- Covers a 56 mm round filling hole in a tank lid and is pushed aside with a thumb, often wet or gloved.
- It lies on a flat raised seat. Datum: the hole's centre.
- Pivot: an M4 screw 44 mm from the datum, with a spring washer that gives friction.
- A pump flange, 84 mm across, is centred 76 mm from the datum, 124° round from the pivot. Its edge rises 1.3 mm above the seat and is to stop the flap in the shut position.
- The flap must stay where it is left, open or shut.
- Load: thumb pressure only.
- Outdoors, rain and splashes.
- Number needed: 2,000 a year.

The stop settles the size: from the hole's centre to the flange's edge is 76 − 42 = 34 mm, so a 68 mm disc comes to rest against the flange exactly when it is centred. It then overlaps the hole by 6 mm all round.

An 18 mm lug round the pivot joins the disc by straight tangents, which leaves no narrow neck. The pivot hole is 4.3 mm for the M4 screw.

A thumb needs an edge to push. A tab 14 mm wide is bent up at the side to 8 mm above the seat, with its upper corners rounded. It stands just outside the disc, so the bend does not lift the covering face.

Galvanised sheet of 1.52 mm is cut flat by laser, bent once and deburred. No special tool is needed.

The part in FreeCAD (millimetres):

```python
"""Fill flap."""

import FreeCAD as App
import Part
from FreeCAD import Vector
from math import acos, cos, sin, sqrt

FLAP_D = 68
FLAP_T = 1.52
FLAP_ARM = 44
LUG_D = 18
THUMB_X, THUMB_W, THUMB_H, THUMB_AT = 3, 14, 8, 38.5  # the flap's thumb tab
PIVOT_HOLE = 4.3


def flap_outline(disc, lug):
    """Disc and pivot lug, joined by their tangents."""
    lean = acos((disc - lug) / 2 / FLAP_ARM)
    (x1, y1), (x2, y2) = [
        (x + d / 2 * cos(lean), d / 2 * sin(lean)) for x, d in ((0, disc), (FLAP_ARM, lug))
    ]
    a, b = Vector(x1, y1, 0), Vector(x1, -y1, 0)
    c, d = Vector(x2, -y2, 0), Vector(x2, y2, 0)
    return Part.Wire([
        Part.Arc(a, Vector(-disc / 2, 0, 0), b).toShape(),
        Part.LineSegment(b, c).toShape(),
        Part.Arc(c, Vector(FLAP_ARM + lug / 2, 0, 0), d).toShape(),
        Part.LineSegment(d, a).toShape(),
    ])


flap = Part.Face(flap_outline(FLAP_D, LUG_D)).extrude(Vector(0, 0, FLAP_T))
flap = flap.cut(Part.makeCylinder(PIVOT_HOLE / 2, FLAP_T + 2, Vector(FLAP_ARM, 0, -1)))


def thumb_point(y, z):
    """Point of the thumb tab's profile, on the tab's -X side."""
    return Vector(THUMB_X - THUMB_W / 2, y, z)


bend_y, bend_z = THUMB_AT - 2 * FLAP_T, 2 * FLAP_T  # centre of the bend
p = [
    thumb_point(0, 0),
    thumb_point(bend_y, 0),
    thumb_point(THUMB_AT, bend_z),
    thumb_point(THUMB_AT, THUMB_H),
    thumb_point(THUMB_AT - FLAP_T, THUMB_H),
    thumb_point(THUMB_AT - FLAP_T, bend_z),
    thumb_point(bend_y, FLAP_T),
    thumb_point(0, FLAP_T),
]
outer_mid = thumb_point(bend_y + 2 * FLAP_T / sqrt(2), bend_z - 2 * FLAP_T / sqrt(2))
inner_mid = thumb_point(bend_y + FLAP_T / sqrt(2), bend_z - FLAP_T / sqrt(2))
profile = Part.Wire([
    Part.LineSegment(p[0], p[1]).toShape(),
    Part.Arc(p[1], outer_mid, p[2]).toShape(),
    Part.LineSegment(p[2], p[3]).toShape(),
    Part.LineSegment(p[3], p[4]).toShape(),
    Part.LineSegment(p[4], p[5]).toShape(),
    Part.Arc(p[5], inner_mid, p[6]).toShape(),
    Part.LineSegment(p[6], p[7]).toShape(),
    Part.LineSegment(p[7], p[0]).toShape(),
])
thumb = Part.Face(profile).extrude(Vector(THUMB_W, 0, 0))

# the two short edges at the top of the tab
corners = [
    e for e in thumb.Edges
    if abs(e.CenterOfMass.z - THUMB_H) < 1e-6 and e.Length < THUMB_W / 2
]
thumb = thumb.makeFillet(THUMB_H / 4, corners)

result = flap.fuse(thumb).removeSplitter()
Part.show(result)
```
